Four of these hold a mist chamber above the floor of its case. The floor's top is z = 0 and the underside of the chamber's flange is z = 112 mm; all four must agree closely, or the flange twists and its gasket leaks. An M4 screw comes up through the floor and reaches 10 mm into the piece; another comes down through the flange and reaches 8.5 mm in. The chamber's side wall passes 6 mm from the screws' axis. Each piece carries about 5 N of chamber and liquid, plus the clamping of the screws. Disinfectant may drip on it. Quantity: 480 a year.

The load is trifling; what matters is equal length and a square face at each end. I make it a plain round pillar from 6061 bright bar, faced to 112 mm on the lathe and anodised against the drips.

The diameter is 10 mm. That leaves 1 mm to the chamber's wall and 3 mm of metal round an M4 thread, with enough face for the soft floor and flange to bear on.

Both ends are tapped 12 mm deep, past the 10 mm and 8.5 mm that the screws reach, and the tap drill runs 4 mm further. The middle stays solid. A 0.5 mm chamfer at each end keeps burrs from lifting the pillar off its seat. Both ends are alike, so it can't be fitted upside down.

CAD program (FreeCAD, mm):

```python
"""Chamber pillar."""

import FreeCAD as App
import Part
from FreeCAD import Vector

TAP_DRILL = {3: 2.5, 4: 3.3, 5: 4.2, 6: 5.0, 12: 11.0}  # M12 is fine, x 1
LEAD_IN = 0.5
DECK_Z = 293
PILLAR_D = 10
THREAD_DEPTH = {4: 12, 6: 15}
DRILL_PAST = 4
FLOOR_T = 6
FLOOR_TOP = DECK_Z + FLOOR_T
CHAMBER_RIM = 414
FLANGE_T = 3


def tapped_hole(size, depth):
    """The room of a blind thread and its tap drill, from z = 0 down."""
    r, drilled = TAP_DRILL[size] / 2, depth + DRILL_PAST
    thread = Part.makeCylinder(size / 2, depth, Vector(0, 0, -depth))
    drill = Part.makeCylinder(r, drilled, Vector(0, 0, -drilled))
    tip = Part.makeCone(0, r, 0.6 * r, Vector(0, 0, -drilled - 0.6 * r))
    return thread.multiFuse([drill, tip]).removeSplitter()


def rod(d, length, size):
    """A round bar, tapped at both ends, or right through if it is short."""
    bar = Part.makeCylinder(d / 2, length)
    bar = bar.makeChamfer(LEAD_IN, [e for e in bar.Edges if isinstance(e.Curve, Part.Circle)])
    if length < 2 * (THREAD_DEPTH[size] + DRILL_PAST):
        return bar.cut(Part.makeCylinder(size / 2, length))
    room = tapped_hole(size, THREAD_DEPTH[size])
    top = room.translated(Vector(0, 0, length))
    bottom = room.rotated(Vector(0, 0, 0), Vector(1, 0, 0), 180)
    return bar.cut(top).cut(bottom)


result = rod(PILLAR_D, CHAMBER_RIM - FLANGE_T - FLOOR_TOP, 4)
Part.show(result)
```
